- Front sheet of the cabinet door on a vacuum coater; it carries the operator's controls.
- Datum: the cabinet's left side (x) and the floor (z). The cabinet is 787 mm wide. Its apron ends at z 785, its side skins at z 25.
- The door's face stands 45 mm in front of the cabinet, where 3 mm bumpers meet the shut door.
- End caps, 3 mm thick, close both ends, their outer faces 5 mm inside the cabinet's sides. The left one carries the hinges.
- Stop and start buttons, 22 mm type: (510, 644) and (510, 572).
- Isolator: 11 mm shaft collar at (622, 611), four M4 screws on a 48 mm square.
- Flush latch, push button at (706, 600): cup 44 mm wide, round below, reaching 86 mm above the button; its rim overlaps by 3.5 mm.
- Inside: two stiffeners 700 mm long, an earth stud and cable clamps.
- Load: hand pushes. 30 a year.

The sheet has to fill the front under the apron and hold four controls. It is 1.5 mm DC01, laser-cut and folded, with the top edge rolled to a 30 mm radius, then powder coated after welding.

- **Size:** 771 mm long, so that with both caps the door is 777 mm wide and clears each cabinet side by 5 mm. It runs from z 25, level with the side skins, to z 779, 6 mm under the apron.
- **Returns at top and bottom:** they reach 42 mm back, which leaves the 3 mm that the bumpers fill. They also stiffen the long edges; the stiffeners support the flat face between them.
- **Button holes 22.3 mm:** the usual hole for 22 mm operators.
- **Isolator hole 12 mm:** it leaves 0.5 mm round the shaft's collar, while the four screws locate the switch.
- **Latch opening 44.6 mm wide:** the cup has 0.3 mm of play on each side, and the rim still covers the edge by 3.2 mm.

The part in CadQuery (millimetres):

```python
"""Door skin."""

import cadquery as cq

CLEAR = {3: 3.4, 4: 4.5, 5: 5.5, 6: 6.6, 8: 9, 10: 11}
CAB_W = 787
APRON_Z = 785
SKIRT_Z = 25
SKIN = 1.5
BEND_R = 1.5
DOOR_X, DOOR_Y, DOOR_TOP, DOOR_R, DOOR_CAP_T = (5, CAB_W - 5), (-45, -3), APRON_Z - 6, 30, 3
STOP_AT, START_AT, ISOLATOR_AT, LATCH_AT = (510, 644), (510, 572), (622, 611), (706, 600)
BUTTON_HOLE = 22.3
ISOLATOR_PITCH = 48
ISOLATOR_HOLE = 12
LATCH_GAP = 0.3
LATCH_CUP = (44, 86, 19)


def corners(w, h, x=0, y=0):
    return [(x + i * w / 2, y + j * h / 2) for i, j in ((-1, -1), (1, -1), (1, 1), (-1, 1))]


def latch_outline(wp, x, z, width, up, r):
    """Round about the push button, square at the top."""
    half = width / 2
    return (
        wp.moveTo(x - half, z)
        .threePointArc((x, z - half), (x + half, z))
        .lineTo(x + half, z + up - r)
        .tangentArcPoint((x + half - r, z + up), relative=False)
        .lineTo(x - half + r, z + up)
        .tangentArcPoint((x - half, z + up - r), relative=False)
        .close()
    )


front, back = DOOR_Y
bend = BEND_R + SKIN  # outside radius of the bottom bend

# The folded sheet, drawn in section and extruded across the door
skin = (
    cq.Workplane("YZ", origin=(DOOR_X[0] + DOOR_CAP_T, 0, 0))
    .moveTo(back, DOOR_TOP)
    .lineTo(front + DOOR_R, DOOR_TOP)
    .tangentArcPoint((front, DOOR_TOP - DOOR_R), relative=False)
    .lineTo(front, SKIRT_Z + bend)
    .tangentArcPoint((front + bend, SKIRT_Z), relative=False)
    .lineTo(back, SKIRT_Z)
    .lineTo(back, SKIRT_Z + SKIN)
    .lineTo(front + bend, SKIRT_Z + SKIN)
    .tangentArcPoint((front + SKIN, SKIRT_Z + bend), relative=False)
    .lineTo(front + SKIN, DOOR_TOP - DOOR_R)
    .tangentArcPoint((front + DOOR_R, DOOR_TOP - SKIN), relative=False)
    .lineTo(back, DOOR_TOP - SKIN)
    .close()
    .extrude(DOOR_X[1] - DOOR_X[0] - 2 * DOOR_CAP_T)
)

# Buttons and isolator, through the front
face = cq.Workplane("XZ", origin=(0, front, 0))
skin = (
    skin.copyWorkplane(face)
    .pushPoints([STOP_AT, START_AT])
    .circle(BUTTON_HOLE / 2)
    .cutBlind(-SKIN)
    .pushPoints([ISOLATOR_AT])
    .circle(ISOLATOR_HOLE / 2)
    .cutBlind(-SKIN)
    .pushPoints(corners(ISOLATOR_PITCH, ISOLATOR_PITCH, *ISOLATOR_AT))
    .circle(CLEAR[4] / 2)
    .cutBlind(-SKIN)
)

# Latch cut-out
result = latch_outline(
    skin.copyWorkplane(face), *LATCH_AT, LATCH_CUP[0] + 2 * LATCH_GAP, LATCH_CUP[1] + LATCH_GAP, 2
).cutBlind(-SKIN)
```
